- A coloured trim ring that hides the opening where a robot's arm leaves its torso. It carries no load beyond a knock.
- Datum: the shoulder axis, at the plane of the torso shell's rim; outward is positive.
- The opening's inner edge lies up to about 61 mm from the axis. The shell may shift, and needs 1.2 mm of room.
- The arm's cap, 120 mm across, turns about the axis from 8.8 mm outward.
- The arm's drive, 71 mm across its corners, is already fitted: the ring passes over it, and the drive then turns inside.
- Fixed frame plate: outer face at -5.2 mm, 8 mm thick. M4 threads at 4 mm above the axis, 46.5 mm to either side, and at 31 mm below it, 36 mm to either side. Four M6 screw heads, 10 mm across, stand on the plate and reach 0.8 mm outward of the datum, at 18 mm above and below the axis, 44 mm to either side.
- The same piece must fit left and right.
- 100 a year, painted to match other trims.

The ring must cover an opening about 122 mm across without touching either the shell or the turning arm. It therefore stands on the frame plate, through the opening, and not on the shell.

PA12 printing suits it: four posts grow from the back of a thin ring, with no mould. The ring is 136 mm across, so it laps the opening's inner edge by about 7 mm. It fills 1.2 to 7.8 mm outward, which keeps the shell's room behind it and 1 mm to the arm's cap in front. The plate's M6 heads end 0.4 mm behind it. The 82 mm bore passes the arm's drive with over 5 mm all round.

The 10 mm posts reach back to the plate. M4 heads sink into 7.6 mm counterbores, under the cap, with 8 mm of plastic beneath them. The screw pattern is symmetrical side to side, so one piece serves both shoulders. A 3 mm radius softens the visible edge.

CAD program (CadQuery, mm):

```python
"""Shoulder ring. z points outward from 0.8 mm outside the plane of the torso shell's rim, and x points down."""

import cadquery as cq

SEAM = 0.4
CLEAR = {2: 2.4, 2.5: 2.9, 3: 3.4, 4: 4.5, 5: 5.5, 6: 6.6, 8: 9}
BEAM_S = -44
RING_D, RING_BORE, RING_T = 136, 82, 7
RING_POSTS = [(x, s * y) for x, y in ((-4, 46.5), (31, 36)) for s in (1, -1)]
STOP_PLATE_T = 8
STOP_SPACER = (12, 6.4, 30)

STOP_PLATE_S = BEAM_S + STOP_SPACER[2]


def make_shoulder_ring():
    return (
        cq.Workplane("XY", origin=(0, 0, SEAM))
        .circle(RING_D / 2)
        .extrude(RING_T - SEAM)
        .faces(">Z")
        .edges()
        .fillet(3)
        .faces(">Z")
        .workplane(origin=(0, 0, 0))
        .hole(RING_BORE)
        .pushPoints(RING_POSTS)
        .circle(10 / 2)
        .extrude(STOP_PLATE_S + STOP_PLATE_T - RING_T)
        .pushPoints(RING_POSTS)
        .cboreHole(CLEAR[4], 7.6, RING_T - 2)
    )


result = make_shoulder_ring()
```
